- Pivot end of a slim levelling rod on a pick robot; 320 a year.
- Rod: carbon tube 16 x 10 mm, starting 28 mm from the pivot axis.
- Pivot: a dry bush, 14 mm outside and 10 wide, pressed into this part. It swings on a sleeve that leaves 10.2 mm between its collar and a washer.
- Beside the eye, 1 mm away, stands a wall that reaches up to 20 mm out from the pivot along the rod.
- Over the eye, 11 mm above the pivot axis, lies a plate. Its edge is 5 mm out from the pivot, and the rod swings up past it to 30 degrees above level.
- Push and pull along the rod up to 3.0 kN, in a brake stop.
- Dry, dusty hall, no lubrication.

The wall beside the eye rules the shape. A 16 mm rod is wider than the gap, so the eye stays a flat blade, 10 mm wide, until 24 mm from the pivot, and only then becomes a round collar.

The ring is R10 round a 14 mm bore, which leaves a 3 mm wall. With the pressed bush and 3.0 kN I estimate up to 320 MPa in it. That is beyond 6061, so the eye is of 7075. The neck is notched on top, so that it clears the edge of the plate above by 1 mm when the rod is fully up; about 11.5 mm of depth remains, at some 70 MPa.

The spigot is solid and 24 mm long, 1.5 rod diameters. A land at each end centres it, and the 16 mm recess between them carries the glue at about 6 MPa.

It is turned from 23 mm bar, then milled from both sides. Small chamfers lead the bush in.

CAD program (CadQuery, mm):

```python
"""Rod eye."""

import math
import cadquery as cq

UPPER_ARM = 520  # here only a length that runs past the spigot's tip
BOND = 1.5  # bonded length in tube diameters
SPIGOT_LAND, LAND_PLAY, GLUE_LINE = 4, 0.1, 0.2  # a land at each end centres the tube, and the recess between them carries the glue in
ROD_D, ROD_BORE = 16, 10
ROD_EYE_REACH = 28
PIVOT_W = 86  # here only a width that takes in the whole blank
ROD_EYE_R, ROD_EYE_W, ROD_EYE_COLLAR, ROD_EYE_BLANK_D = 10, 10, 4, 23
ROD_EYE_NOTCH, ROD_EYE_NOTCH_R = (16, 2), 4
BUSH_D = 14


def glue_recess(start, tube_d, tube_bore):
    """From the land at a spigot's shoulder to that at its tip."""
    land, floor = (tube_bore - LAND_PLAY) / 2, tube_bore / 2 - GLUE_LINE
    first, last = start + SPIGOT_LAND, start + BOND * tube_d - SPIGOT_LAND
    return [(land, first), (floor, first + 1), (floor, last - 1), (land, last)]


def spigot_profile(start, tube_d, tube_bore):
    """A bonding spigot, from the shoulder that the tube butts on to the axis."""
    r, tip = (tube_bore - LAND_PLAY) / 2, start + BOND * tube_d
    return [(tube_d / 2, start), (r, start), *glue_recess(start, tube_d, tube_bore), (r, tip - 1), (r - 1, tip), (0, tip)]


def tangent(point, centre, radius, hand):
    """Where a line from the point touches the circle; hand 1 keeps the circle on the line's left."""
    dx, dy = point[0] - centre[0], point[1] - centre[1]
    a = math.atan2(dy, dx) + hand * math.acos(radius / math.hypot(dx, dy))
    return centre[0] + radius * math.cos(a), centre[1] + radius * math.sin(a)


def rod_eye_profile():
    return [(0, -ROD_EYE_R - 1), (ROD_EYE_BLANK_D / 2, -ROD_EYE_R - 1), (ROD_EYE_BLANK_D / 2, ROD_EYE_R), (ROD_D / 2, ROD_EYE_REACH - ROD_EYE_COLLAR - 2), *spigot_profile(ROD_EYE_REACH, ROD_D, ROD_BORE)]


def rod_eye_side():
    """A ring on a neck that is notched on top, up to the collar."""
    top, low = [(ROD_EYE_REACH - ROD_EYE_COLLAR, s * ROD_D / 2) for s in (1, -1)]
    ring_low = tangent(low, (0, 0), ROD_EYE_R, -1)
    ring_top = tangent(ROD_EYE_NOTCH, (0, 0), ROD_EYE_R, 1)
    return (
        cq.Workplane("XZ", origin=(0, ROD_EYE_W / 2, 0))
        .moveTo(*ring_low)
        .lineTo(*low)
        .lineTo(*top)
        .lineTo(*ROD_EYE_NOTCH)
        .lineTo(*ring_top)
        .threePointArc((-ROD_EYE_R, 0), ring_low)
        .close()
        .extrude(ROD_EYE_W)
        .edges(cq.selectors.NearestToPointSelector((ROD_EYE_NOTCH[0], 0, ROD_EYE_NOTCH[1])))
        .fillet(ROD_EYE_NOTCH_R)
    )


collar = cq.Workplane("XY", origin=(ROD_EYE_REACH - ROD_EYE_COLLAR, 0, 0)).box(UPPER_ARM, PIVOT_W, PIVOT_W, centered=(False, True, True))
blank = cq.Workplane("XZ").polyline([(x, r) for r, x in rod_eye_profile()]).close().revolve(360, (0, 0, 0), (1, 0, 0))
bore = cq.Workplane("XZ", origin=(0, ROD_EYE_W / 2, 0)).circle(BUSH_D / 2).extrude(ROD_EYE_W)

eye = rod_eye_side().union(collar).intersect(blank).cut(bore)

# Lead-in chamfer of the bore
eye = eye.edges("%CIRCLE").filter(lambda e: abs(e.radius() - BUSH_D / 2) < 1e-3).chamfer(0.3)

result = eye
```
